Job: close the battery bay in the underside of a robotic mower, and carry the battery.

Zero is the flat underside of the chassis, with the origin at the bay's middle and z up. The bay's opening is 78 mm in x and 136 mm in y, with 4 mm corners. Around it are six blind 2.8 mm holes at (±25, ±82) and (±53, 0). A closed-cell foam ring, 3 mm thick, lies between 3.6 and 6.7 mm outside the opening's edge and should be squeezed by about a third.

The battery weighs 400 g and measures 72 x 104 mm. It must rest at z +3, so that its contacts reach their socket. Allow for ten times its weight, 40 N, when the mower is set down hard. Wet grass brushes past below, and nothing may hang lower than z -8. It is opened perhaps once in a few years. 30,000 a year.

It is a flat cover with a seal, out of the sun and rarely opened. Injection-moulded ABS is stiff, stays flat and costs little.

The plate is 3.5 mm thick and reaches 10 mm beyond the opening all round. A channel 2 mm deep holds the foam ring, whose 3 mm are squeezed by a third when the cover's outer edge meets the chassis. That edge sets the squeeze, however hard the screws are driven.

Three ribs across the bay rise to z +3 and carry the battery. They also stiffen the plate against the 40 N.

Six round lugs take 3.5 mm thread-forming screws, which suit a cover opened so seldom. Their heads sit in recesses 2 mm deep, with 3.5 mm of plastic beneath them. The plate's underside is at z -5.5, and the heads stand about 1 mm below it, inside the limit.

The model, in build123d:

```python
"""Cover of the battery bay. z = 0 is the underside of the chassis; the bay's middle lies at x = -77, y = 0."""

import math
from build123d import *

WALL = 3.5
DRAFT = 1  # degrees, walls
RIB_DRAFT = 0.6  # degrees, ribs, bosses and bores
ST35 = (2.8, 3.9, 8)
BAY_X = (-116, -38)
BAY_Y = 68
PACK_SEAT = 3
HATCH_SCREW_OUT, HATCH_SCREW_PITCH = 14, 50  # from the bay, and along its short sides
HATCH_LAND = 2


def slope(degrees):
    return math.tan(math.radians(degrees))


def pairs(points):
    """Each point and its mirror image on the right side."""
    return [(p[0], side * p[1], *p[2:]) for p in points for side in (1, -1)]


def grown(points, by):
    """A counter-clockwise polygon with its sides moved outward."""
    corners = [Vector(p) for p in points]
    normals = [(b - a).normalized().cross(Vector(0, 0, 1)) for a, b in zip(corners, corners[1:] + corners[:1])]
    return [tuple(p + (m + n) * (by / (1 + m.dot(n))))[:2] for p, m, n in zip(corners, normals[-1:] + normals, normals)]


def outline(points, by=0, radius=0):
    """A polygon, moved outward by `by`, with round corners that stay concentric."""
    corners = [Vector(p) for p in grown(points, by)]
    radii = radius if isinstance(radius, (list, tuple)) else [radius] * len(corners)
    arcs = []
    for a, b, c, r in zip(corners[-1:] + corners, corners, corners[1:] + corners[:1], radii):
        back, on = (a - b).normalized(), (c - b).normalized()
        r = r and r + (by if on.cross(back).Z > 0 else -by)
        half = math.radians(back.get_angle(on) / 2)
        reach = r / math.tan(half)
        arcs.append((b + back * reach, r and b + (back + on).normalized() * (r / math.sin(half) - r), b + on * reach))
    edges = []
    for (start, middle, end), following in zip(arcs, arcs[1:] + arcs[:1]):
        edges += [Edge.make_three_point_arc(start, middle, end)] if isinstance(middle, Vector) else []
        edges.append(Edge.make_line(end, following[0]))
    return Wire(edges)


def block(points, z0, z1, by=0, lean=DRAFT, radius=0, on=Plane.XY):
    """An outline drawn from z0 to z1; its sides lean in on the way."""
    steps = (z0, by), (z1, by - abs(z1 - z0) * slope(lean))
    return Solid.make_loft([outline(points, b, radius).moved(on.offset(z).location) for z, b in steps], ruled=True)


def oblong(x0, x1, y0, y1):
    return [(x0, y0), (x1, y0), (x1, y1), (x0, y1)]


def peg(at, z0, z1, d, lean=RIB_DRAFT, on=Plane.XY):
    """A boss or a cored hole, d across at z0 and drafted toward z1."""
    base = Plane(on.from_local_coords((at[0], at[1], z0)), x_dir=on.x_dir, z_dir=on.z_dir * math.copysign(1, z1 - z0))
    h = abs(z1 - z0)
    return Solid.make_cone(d / 2, d / 2 - h * slope(lean), h, base) if lean else Solid.make_cylinder(d / 2, h, base)


def bore(at, z0, z1, d, on=Plane.XY):
    return peg(at, z0, z1, d, 0, on)


def rib(a, b, z0, z1, thick=2, on=Plane.XY):
    """A drafted rib from a to b, with its root at z0."""
    a, b = Vector(a[:2]), Vector(b[:2])
    side = (b - a).normalized().cross(Vector(0, 0, thick / 2))
    return block([tuple(p)[:2] for p in (a + side, b + side, b - side, a - side)], z0, z1, lean=RIB_DRAFT, on=on)


def hatch_screws():
    middle, half = sum(BAY_X) / 2, HATCH_SCREW_PITCH / 2
    return pairs([(middle + dx, BAY_Y + HATCH_SCREW_OUT) for dx in (-half, half)]) + [(BAY_X[0] - HATCH_SCREW_OUT, 0), (BAY_X[1] + HATCH_SCREW_OUT, 0)]


def hatch_outline(z0, z1, by, lean=DRAFT):
    return block(oblong(*BAY_X, -BAY_Y, BAY_Y), z0, z1, by, lean, 4)


low = -HATCH_LAND - WALL
with BuildPart() as hatch:
    add([hatch_outline(0, low, 10), *(peg(p, 0, low, 11, DRAFT) for p in hatch_screws())])
    add([hatch_outline(0, -HATCH_LAND, 7.5) - hatch_outline(0, -HATCH_LAND, 2.8, -DRAFT), hatch_outline(0, -HATCH_LAND, 0.6)], mode=Mode.SUBTRACT)
    add([rib((BAY_X[0] + 1.5, y), (BAY_X[1] - 1.5, y), -WALL, PACK_SEAT) for y in (-40, 0, 40)])  # the pack lies on these
    add([bore(p, 1, low, ST35[1]) for p in hatch_screws()] + [peg(p, low, -WALL, 7.4) for p in hatch_screws()], mode=Mode.SUBTRACT)

result = hatch.part
```
